Design a folding propeller blade for a heavy-lift drone, for rotors that turn clockwise seen from above. Two make a propeller; three such rotors per craft make 1,200 blades a year.

Measured from the blade's pivot, which lies 38 mm from the rotor's axis:
- The root turns on a 10 mm steel bush, between washers 22 mm across that stand 9 mm apart. A disc spring presses them on the root with 250 N and takes up its tolerance.
- A metal link takes the pull to the bush. It lies in the root's mid-plane, 2.5 mm thick, with a 28 mm eye. It tapers to 10 mm and ends 40 mm out, with 4 mm holes at 18, 26 and 34 mm, and a 2.5 mm hole at 9.5 mm for a locating pin in the mould.
- A stop block's face stands 18 mm inboard, 36 mm wide. The blade must swing past 90° both ways.
- The next rotor is 920 mm away, so stay within 450 mm of the rotor's axis.
- At about 3,900 rpm each blade lifts up to 95 N, and the pair may take 7 N m.

Twisted, tapering blades that must match in weight call for a mould. Glass-filled nylon is stiff, tough and flows into thin edges.

The tip lies 432 mm from the rotor's axis. At 3,900 rpm about 83 g of blade, centred 200 mm out, pull 2.8 kN, and with the root 2.9 kN. So the plastic is moulded round the link and keys into its three 4 mm holes. Round the bush the plastic is opened to 13 mm, and only metal bears there.

The root is a solid disc, 32 mm across and 9 thick. It clears the stop block by 2 mm, and the blade can swing about 102° each way.

Just beyond the link the section is about 160 mm², which holds the direct pull below 20 MPa. From 5 mm at a radius of 102 mm the blade thins steadily to 1.6 mm at the tip, where weight costs most pull. The chord is widest, 73 mm, at 145 mm. Twist falls from 17° there to 6° at the tip, as the air meets the faster sections more flatly.

The part in CadQuery (millimetres):

```python
"""Blade clockwise."""

import math
import cadquery as cq

BLADE_PIVOT = 38
BLADE_ROOT_D, BLADE_ROOT_T, BLADE_EDGE = 32, 9, 0.9
TANG_T, TANG_EYE, TANG_W, TANG_TIP, TANG_L = 2.5, 28, 21, 10, 35
TANG_KEY, TANG_KEY_XS = 4, (18, 26, 34)  # holes that the plastic fills
TANG_SEAT, TANG_PIN, TANG_PIN_X = 13, 2.5, 9.5  # where the mould's pins clamp and align it
BLADE_BORE = 10.2
BLADE_ROWS = (
    (44, 14, -14, 8.6, 0),
    (56, 14, -14, 8.2, 0),
    (74, 16, -19, 6.2, 5),
    (102, 20, -36, 5, 15),
    (145, 22, -48, 4.5, 17),
    (175, 22, -47, 4.35, 15),
    (205, 21, -44, 4.2, 12.5),
    (270, 18, -37, 3.8, 9.5),
    (340, 14, -30, 3, 7.5),
    (395, 10, -24, 2.3, 6.5),
    (420, 6, -22, 1.9, 6),
    (432, 1, -19, 1.6, 6),
)


def tan(degrees):
    return math.tan(math.radians(degrees))


def blade_line(row, hand, side):
    """Points from the leading to the trailing edge: on the upper face (side 1), the mean line (0) or the lower face (-1)."""
    r, lead, trail, thick, twist = row
    camber = 0.04 * (lead - trail) * min(twist / 8, 1) if twist else 0
    points = []
    for u in (0, 0.04, 0.14, 0.3, 0.5, 0.7, 0.88, 1):
        y = lead + (trail - lead) * u
        fullness = math.sin(math.pi * u ** (0.62 if twist else 1)) ** 0.8 if 0 < u < 1 else 0
        z = y * tan(twist) + camber * (4 * u * (1 - u) - 0.6) + side * (BLADE_EDGE + (thick - BLADE_EDGE) * fullness) / 2
        points.append(cq.Vector(r - BLADE_PIVOT, hand * y, z))
    return points


def blade_curve(points):
    return cq.Edge.makeSpline(points, parameters=[0, 0.08, 0.19, 0.34, 0.52, 0.71, 0.88, 1])


def make_blade_tang():
    arm = (
        cq.Workplane("XY")
        .polyline([(0, -TANG_W / 2), (TANG_L, -TANG_TIP / 2), (TANG_L, TANG_TIP / 2), (0, TANG_W / 2)])
        .close()
        .extrude(TANG_T / 2, both=True)
    )
    tip = cq.Workplane("XY").moveTo(TANG_L, 0).circle(TANG_TIP / 2).extrude(TANG_T / 2, both=True)
    holes = (
        cq.Workplane("XY")
        .circle(BLADE_BORE / 2)
        .pushPoints([(x, 0) for x in TANG_KEY_XS])
        .circle(TANG_KEY / 2)
        .pushPoints([(TANG_PIN_X, 0)])
        .circle(TANG_PIN / 2)
        .extrude(TANG_T, both=True)
    )
    return (
        cq.Workplane("XY")
        .circle(TANG_EYE / 2)
        .extrude(TANG_T / 2, both=True)
        .union(arm)
        .edges("|Z")
        .edges("<X")
        .fillet(TANG_TIP)
        .union(tip)
        .cut(holes)
    )


def make_blade(hand):
    sections = []
    for row in BLADE_ROWS:
        upper, lower = blade_line(row, hand, 1), blade_line(row, hand, -1)
        sections.append(
            cq.Wire.assembleEdges(
                [
                    blade_curve(upper),
                    cq.Edge.makeLine(upper[-1], lower[-1]),
                    blade_curve(lower),
                    cq.Edge.makeLine(lower[0], upper[0]),
                ]
            )
        )
    foil = cq.Solid.makeLoft(sections)
    r, h = BLADE_ROOT_D / 2, BLADE_ROOT_T / 2
    pins = (
        cq.Workplane("XY")
        .circle(TANG_SEAT / 2)
        .pushPoints([(TANG_PIN_X, 0)])
        .circle(TANG_PIN / 2)
        .extrude(BLADE_ROOT_T, both=True)
    )
    return (
        cq.Workplane("XZ")
        .polyline([(0, -h), (r - 0.3, -h), (r, -1), (r, 1), (r - 0.3, h), (0, h)])
        .close()
        .revolve(360, (0, 0, 0), (0, 1, 0))
        .union(cq.Workplane(obj=foil))
        .cut(make_blade_tang())
        .cut(pins)
    )


result = make_blade(-1)
```
